- Needed: 3,000 a year. The part closes the rear of a vacuum gauge's cell and carries the electrical leads through to the air side.
- Datum: centre of its vacuum-side face; positions in mm, rearwards.
- Gauge body, 304L stainless: bore 22 diameter at the datum, widening to 22.5. A ledge at 5.5 steps it to 23, with a corner radius up to 0.15. The vacuum joint is made here.
- Alumina insulator on the axis: land 4.88 diameter. Two alumina beads, 4 to either side and 6 above the axis: lands 2.88. Add 0.025 of metallising a side. Their shoulders rest on the air side.
- Two 1 mm earth pins, air side only, 4 to either side and 6 below the axis, in electrical contact.
- A circuit board starts at 8.
- Up to 10 bar absolute in the cell, atmosphere behind; baked at 160 °C at the gauge's flange; leak rate below 1e-9 mbar l/s, no elastomers.

Alumina and stainless steel grow at different rates, and this part sits between them. Kovar grows nearly like alumina, so the brazed ceramics stay lightly stressed. I turn it from bar, drill and ream the seats, and nickel-plate it for the braze.

The 2.5 mm floor gives each ceramic that length of joint. Seats of 5 and 3 mm leave 0.035 mm a side for filler. The earth pins' holes are blind, 1.5 mm deep, so they add no leak path.

The steel body is met only by a rim 0.5 mm thick, at the end of a 0.5 mm wall. This wall gives as the body grows and keeps the weld's heat from the ceramics. A 0.15 mm chamfer clears the ledge's corner, so the rim lies flat for the laser.

At 10 bar the load is 0.9 MPa x π/4 x 23² = 374 N, or 5.7 N per mm round the wall. Acting 0.6 mm out, it bends the rim to 5.7 x 0.6 x 6/0.5² = 82 MPa.

The model, in FreeCAD:

```python
"""Header. Only its thin rim meets the body, and the weld fuses all of that. The gap round its lip is open to the vacuum;
the lip keeps the weld's heat and the body's growth from the ceramics."""

import FreeCAD as App
import Part
from FreeCAD import Vector

FIT = 0.05
LEAD_IN = 0.5
HEADER_D = 21.5
HEADER_T = 2.5
HEADER_L = 6
WELD_D = 23
LIP_T = 0.5
RIM_EDGE = 0.15  # clears the turned corner of the body's ledge, so that the rim lies flat
INSULATOR_D = 5
BEAD_D = 3
POST_D = 1
POST_X = 4
POST_Z = 6
EARTH_DEEP = 1.5
POSTS = [(-POST_X, POST_Z), (POST_X, POST_Z)]
EARTH_PINS = [(-POST_X, -POST_Z), (POST_X, -POST_Z)]


def chamfer_base(cylinder, size):
    base = cylinder.BoundBox.ZMin
    edges = [e for e in cylinder.Edges if isinstance(e.Curve, Part.Circle) and abs(e.CenterOfMass.z - base) < 0.01]
    return cylinder.makeChamfer(size, edges)


header = chamfer_base(Part.makeCylinder(HEADER_D / 2, HEADER_L), LEAD_IN)
rim = Part.makeCylinder((WELD_D - FIT) / 2, LIP_T, Vector(0, 0, HEADER_L - LIP_T))
header = header.fuse(chamfer_base(rim, RIM_EDGE)).removeSplitter()

header = header.cut(Part.makeCylinder(HEADER_D / 2 - LIP_T, HEADER_L, Vector(0, 0, HEADER_T)))
holes = [Part.makeCylinder(INSULATOR_D / 2, HEADER_L)]
for x, y in POSTS:
    holes.append(Part.makeCylinder(BEAD_D / 2, HEADER_L, Vector(x, y, 0)))
for x, y in EARTH_PINS:
    # blind, on the air side
    holes.append(Part.makeCylinder((POST_D + FIT) / 2, EARTH_DEEP, Vector(x, y, HEADER_T - EARTH_DEEP)))
for hole in holes:
    header = header.cut(hole)

result = header.removeSplitter()
Part.show(result)
```
